- Job: hold and seal the propeller shaft at the stern of an underwater vehicle. Quantity: 40 a year.
- Datum: seam with the tail housing, forward positive, mm.
- Housing: outside 84.4 at the seam; bore 76, opened to 78 for the first 12.5, with 30 of depth. Five M3 countersunk screws at +7, every 72°, heads leaning 23°.
- Shaft: 8 mm, with a collar from −20 to +17. A 22 × 7 ball bearing sits against each end of the collar.
- Two 22 × 7 lip seals go behind the bearings, at −46 to −32.
- Propeller hub: 26 across, its front face at −56.5.
- Loads: thrust both ways, plus 50 N inward from the sea at 1.0 MPa.
- Seawater outside, dry inside. Low mass at the stern helps trim.

The shaft sets the layout: seals and bearings share one axis, so the tip is turned from 6061 bar and anodised.

The bearing bore is 22.01 mm, so the outer rings can slide in. It is masked from the anodising, which would close it to 21.97 mm. The five M3 threads are masked too, so that the screws bond the tip to the vehicle's zincs. A circlip ahead of the fore bearing takes inward thrust, and an 18 mm land behind the aft bearing takes the propeller's pull astern. The seal bore is slightly tight, at 21.992 mm as turned and 21.95 mm once anodised, and has its own circlip at the aft end.

Two 2.5 mm O-rings, in grooves whose floors lie 2 mm below the housing's bore, seal the spigot with 20% squeeze. They lie forward of the screw band, so they never cross its threads.

The solid metal between bearings and spigot does little. Five blind holes, 18 across and 42 deep, are drilled from the dry face between the screws. They remove 5 × π × 9² × 42 = 53 cm³, or 144 g. At least 3 mm stays beside the circlip groove and 3.5 mm under the O-rings.

The part in build123d (millimetres):

```python
"""Tail tip. X runs forward, and the seam with the tail housing lies at X = 109."""

from math import cos, radians, sin
from build123d import *

SEAL_R = 70
SLIP = 0.05  # play a side at the finished spigots
ANODISE_RISE = 0.02  # hard anodising stands this far out of the turned face
COATED_SLIP = SLIP + 2 * ANODISE_RISE  # play as turned, where spigot and bore are both anodised afterwards
LEAD_L, LEAD_R = 3, 1  # 18 degree lead-in for O-rings
BAND_L = 9.5
GLANDS = {3.5: (2.8, 4.8), 2.5: (2, 3.4), 2: (1.6, 2.7), 1.5: (1.2, 2)}  # cord: depth and width of its gland (ISO 3601-2)
SINK = 0.15  # countersunk heads lie this far under the skin
PITCH = {2: 0.4, 3: 0.5, 4: 0.7, 5: 0.8, 6: 1}
TIP_AFT, TIP_MID, TIP_SEAM = (54, 13.6), (84, 29.7), (109, 42.2)  # station, radius
TIP_BORE_R, TIP_END_X, TIP_SEALS, TIP_WALL, TIP_TAP = 38, 139, (128, 134), 6.7, 8.3
TIP_BAND_L = 12.5
TIP_SCREW, TIP_SCREW_LEAN, TIP_CLOCKS = (116, 45.3), 23, range(0, 360, 72)
TIP_HOLLOW_R, TIP_HOLLOW_D, TIP_HOLLOW_L = 23.5, 18, 42  # lightening holes between its screws
BEARING_R, BEARING_W, BEARING_XS = 11, 7, (82, 126)  # 608
PRESS, BEARING_PLAY = 0.004, 0.005  # a side: the lip seals are tight in their bore, the bearings' outer rings slide in a 22 H7 bore
LIP_SEAL_XS = (63, 70)
CIRCLIP_R = 11.5
CIRCLIP_GROOVE = 1.1
FROM_TOP = (Align.CENTER, Align.CENTER, Align.MAX)


def via(*point):
    """Marks a point of an outline that an arc passes through."""
    return ("via", point)


def outline(*points):
    """A closed sketch through corners (u, v) or (u, v, chamfer), with arcs where via() stands between two."""
    with BuildSketch() as sketch:
        with BuildLine():
            last, middle = points[0][:2], None
            for point in (*points[1:], points[0]):
                if point[0] == "via":
                    middle = point[1]
                    continue
                if middle:
                    ThreePointArc(last, middle, point[:2])
                else:
                    Line(last, point[:2])
                last, middle = point[:2], None
        make_face()
        for u, v, size in (p for p in points if len(p) == 3):
            chamfer(sketch.vertices().sort_by_distance((u, v))[0], size)
    return sketch.sketch


def grooves(places, bore_r, cord, land_r=None):
    """Corners of the O-ring grooves in a spigot that seals in a bore, in rising order."""
    depth, width = GLANDS[cord]
    land, floor = land_r or bore_r - COATED_SLIP, bore_r - depth
    return [p for a in sorted(places) for p in ((a - width / 2, land), (a - width / 2, floor), (a + width / 2, floor), (a + width / 2, land))]


def collar(x, way, bore=SEAL_R, band=BAND_L):
    """Where a spigot steps down from its screw band to its seals."""
    return [(x + way * (band - 0.5), bore + LEAD_R - COATED_SLIP), (x + way * (band - 0.5 + LEAD_L), bore - COATED_SLIP)]


def polar(radius, clock, height=0):
    """A point across the hull, as (y, z), about a centre at that height."""
    return (-radius * sin(radians(clock)), height + radius * cos(radians(clock)))


def radial(x, clock, radius=0):
    """The place at a station and clock angle, with Z outward."""
    return Pos(x, 0, 0) * Rot(clock, 0, 0) * Pos(0, 0, radius)


def axial(x, y=0, z=0, way=1):
    """The place on a face across the hull, with Z forward (1) or aft (-1)."""
    return Pos(x, y, z) * Rot(0, 90 * way, 0)


def tap_holes(places, d, depth, blind=True):
    """Tapped holes; a blind one is drilled two pitches deeper."""
    with Locations(*places):
        Cylinder(d / 2, depth, align=FROM_TOP, mode=Mode.SUBTRACT)
        if blind:
            Cylinder((d - PITCH[d]) / 2, depth + 2 * PITCH[d], align=FROM_TOP, mode=Mode.SUBTRACT)


def drill_holes(places, d, depth):
    with Locations(*places):
        Cylinder(d / 2, depth, align=FROM_TOP, mode=Mode.SUBTRACT)


TIP_SCREWS = [radial(TIP_SCREW[0], clock, TIP_SCREW[1]) * Rot(0, -TIP_SCREW_LEAN, 0) * Pos(0, 0, -SINK) for clock in TIP_CLOCKS]


def tail_tip_section():
    seal, seals_end, bearing, bearings_end = LIP_SEAL_XS[0], LIP_SEAL_XS[1] + BEARING_W, BEARING_XS[0], BEARING_XS[1] + BEARING_W
    seat, bore, land = BEARING_R - PRESS, BEARING_R + BEARING_PLAY, BEARING_R - 2
    return outline(
        (TIP_AFT[0], seat, 0.8), TIP_AFT, via(*TIP_MID), TIP_SEAM, (TIP_SEAM[0], TIP_BORE_R + LEAD_R - COATED_SLIP),
        *collar(TIP_SEAM[0], 1, TIP_BORE_R, TIP_BAND_L), *grooves(TIP_SEALS, TIP_BORE_R, 2.5), (TIP_END_X, TIP_BORE_R - COATED_SLIP, 1), (TIP_END_X, bore, 0.8),
        (bearings_end + CIRCLIP_GROOVE, bore), (bearings_end + CIRCLIP_GROOVE, CIRCLIP_R), (bearings_end, CIRCLIP_R), (bearings_end, bore),
        (bearing, bore), (bearing, land), (seals_end, land), (seals_end, seat),
        (seal, seat), (seal, CIRCLIP_R), (seal - CIRCLIP_GROOVE, CIRCLIP_R), (seal - CIRCLIP_GROOVE, seat))


TIP_HOLLOWS = [axial(TIP_END_X, *polar(TIP_HOLLOW_R, clock + 180)) for clock in TIP_CLOCKS]

with BuildPart() as tip:
    revolve(tail_tip_section(), Axis.X)
    tap_holes(TIP_SCREWS, 3, TIP_WALL + TIP_TAP)
    drill_holes(TIP_HOLLOWS, TIP_HOLLOW_D, TIP_HOLLOW_L)

result = tip.part
```
